- Link between an actuator's crank and the lever that swings a robot's leg sideways.
- The two pins are 112.4 mm apart with the legs as set; the length must be adjustable by a few millimetres.
- At each end: a bought rod end with a male M8 right-hand thread. From its ball's centre to the tip of its shank is 42 mm, of which the last 24 are threaded. A thin nut, 4 mm high, locks it.
- Load: up to 2.9 kN, push and pull, reversing at every step.
- Room: a bracket's face lies 12 mm from the rod's axis. On it stand the heads of M4 cap screws, 4 mm high; with the leg swung fully outward, the rod lies over one of them.
- Dry, indoors.
- Four a year.

The rod ends leave little between them, so this is a short barrel: 14 mm bright bar of 6061-T6, faced to 52 mm and tapped M8 at both ends. Bought bar needs no turning on its outside, and its 7 mm radius leaves 5 mm to the bracket, but only 1 mm to the screw head that it passes over. So the bar can't be thicker.

The length follows from the pins. Each ball stands about 30 mm off the barrel, so its shank enters by nearly 12 mm, one and a half diameters. The threads are 17 mm deep, which lets each end go in about 5 mm further.

The weakest section is at the threads: π/4 × (14² − 8²) = 104 mm², so 2.9 kN gives 28 MPa. At this length buckling is no concern.

Both threads are right-handed, which spares a left-hand tap and special rod ends. The length is set by half turns of one rod end, 0.6 mm each.

CAD program (build123d, mm):

```python
"""Abduction rod."""

from math import cos, hypot, radians, sin
from build123d import *

THIGH, SHANK = 400, 410                    # as set for this wearer; they adjust from 316 to 459 and from 373 to 473
SPLAY = 4.5                                # both legs stand abducted by this angle
PITCH = {3: 0.5, 4: 0.7, 5: 0.8, 6: 1, 8: 1.25, 10: 1.5, 12: 1.75}
CORE = {3: 2.5, 4: 3.3, 5: 4.2, 6: 5, 8: 6.8, 12: 10.2}


def polar(r, angle, centre=(0, 0)):
    return (centre[0] + r * cos(radians(angle)), centre[1] + r * sin(radians(angle)))


ROD_D = 14
ROD_END_REACH = {"hip abduction": 30, "hip flexion": 23}  # from the pin to the barrel; only the hip flexion rod's two ends may screw out by 7 each, where the hip joint is set further forward, and still hold by 12
LONG_ROD_THREAD = 66
BARRELS = {"knee": 210, "ankle": 188}      # with them the rods reach from 298 to 400 and from 276 to 378 between the pins, for every length of thigh and shank
ABDUCTION_CRANK, SHORT_CRANK, LONG_CRANK, HIP_LEAN = 65, 75, 95, 15
ABDUCTOR, ABDUCTOR_CRANK, ABDUCTOR_PIN = (-34, 115), 45, (95, 72)       # (x, z); the crank's angle. It gears down 1.8 times and more, for the stance on one leg
HIP_DRIVE, HIP_CRANK = (235, 0), 90 + HIP_LEAN                          # (y, z)
HIP_PIN = polar(SHORT_CRANK, HIP_CRANK)
KNEE_DRIVE, KNEE_CRANK, KNEE_PIN = (-158, THIGH - 100), 150, (-91, 38)  # the motor clears a thigh of 600 girth; a lever as long as the crank keeps the torque up in a squat
ANKLE_DRIVE, ANKLE_CRANK, ANKLE_PIN = (130, SHANK - 125), -10, (90, -18)
TOP = (Align.CENTER, Align.CENTER, Align.MAX)


def across(axis, at, outward=1):
    """The plane square to an axis. Points on it are (y, z), (x, z) or (x, y); outward is the way that its face looks."""
    return {"x": Plane.YZ.offset(at), "y": Plane.XZ.offset(-at), "z": Plane.XY.offset(at)}[axis], outward * (-1 if axis == "y" else 1)


def holes(face, spots, d, depth, lead=0):
    """Holes from a face into the piece that is being built, with a lead-in."""
    plane, out = face
    with Locations(plane), Locations(*spots), Locations(Rot(90 - 90 * out, 0, 0)):
        Cylinder(d / 2, depth, align=TOP, mode=Mode.SUBTRACT)
        if lead:
            Cone(d / 2 - lead, d / 2 + lead, 2 * lead, align=TOP, mode=Mode.SUBTRACT)


def blind_threads(face, spots, m, depth):
    holes(face, spots, m, depth)
    holes(face, spots, CORE[m], depth + 3 * PITCH[m])


def polygon(*points):
    return Face(Wire.make_polygon([Vector(*p) for p in points]))


def chamfered(profile):
    """The corners of a turned section (r, z), with a chamfer where a third number gives one; a negative one is a blend's radius."""
    points = []
    for before, corner, after in zip(profile[-1:] + profile, profile, profile[1:] + profile[:1]):
        if len(corner) == 2 or corner[2] < 0:
            points.append(corner[:2])
            continue
        for r, z, *_ in (before, after):
            share = corner[2] / hypot(r - corner[0], z - corner[1])
            points.append((corner[0] + (r - corner[0]) * share, corner[1] + (z - corner[1]) * share))
    return points


def lathe_section(profile):
    face = polygon(*chamfered(profile))
    for r, z, size in (corner for corner in profile if corner[2:] and corner[2] < 0):
        face = face.fillet_2d(-size, [face.vertices().sort_by_distance((r, z))[0]])
    return face


def turned(profile):
    revolve(Plane.XZ * lathe_section(profile), Axis.Z)


ROD_THREAD = 22
SHORTEST_ROD = 50
LINKAGES = {"hip abduction": (ABDUCTOR, ABDUCTION_CRANK, ABDUCTOR_CRANK, tuple(Vector(*ABDUCTOR_PIN).rotate(Axis.Z, SPLAY))[:2]), "hip flexion": (HIP_DRIVE, SHORT_CRANK, HIP_CRANK, HIP_PIN),
            "knee": (KNEE_DRIVE, LONG_CRANK, KNEE_CRANK, KNEE_PIN), "ankle": (ANKLE_DRIVE, SHORT_CRANK, ANKLE_CRANK, ANKLE_PIN)}


def pin_distance(joint):
    drive, length, angle, pin = LINKAGES[joint]
    tip = polar(length, angle, drive)
    return hypot(tip[0] - pin[0], tip[1] - pin[1])


def rod_length(joint):
    """The rod ends, or the studs of the two rods that span a telescope, take up the rest."""
    return BARRELS.get(joint) or max(SHORTEST_ROD, 2 * round(pin_distance(joint) / 2 - ROD_END_REACH[joint]))


def rod_thread(joint):
    return LONG_ROD_THREAD if joint in BARRELS else min(ROD_THREAD, rod_length(joint) / 2 - 9)


def rod_profile(joint):
    half = rod_length(joint) / 2
    return [(0, -half), (ROD_D / 2, -half, 1), (ROD_D / 2, half, 1), (0, half)]


joint = "hip abduction"

half = rod_length(joint) / 2
with BuildPart() as rod:
    turned(rod_profile(joint))
    for side in (1, -1):  # both threads are right-handed, so the length is set by half turns of a rod end
        blind_threads(across("z", side * half, side), [(0, 0)], 8, rod_thread(joint))

result = rod.part
```
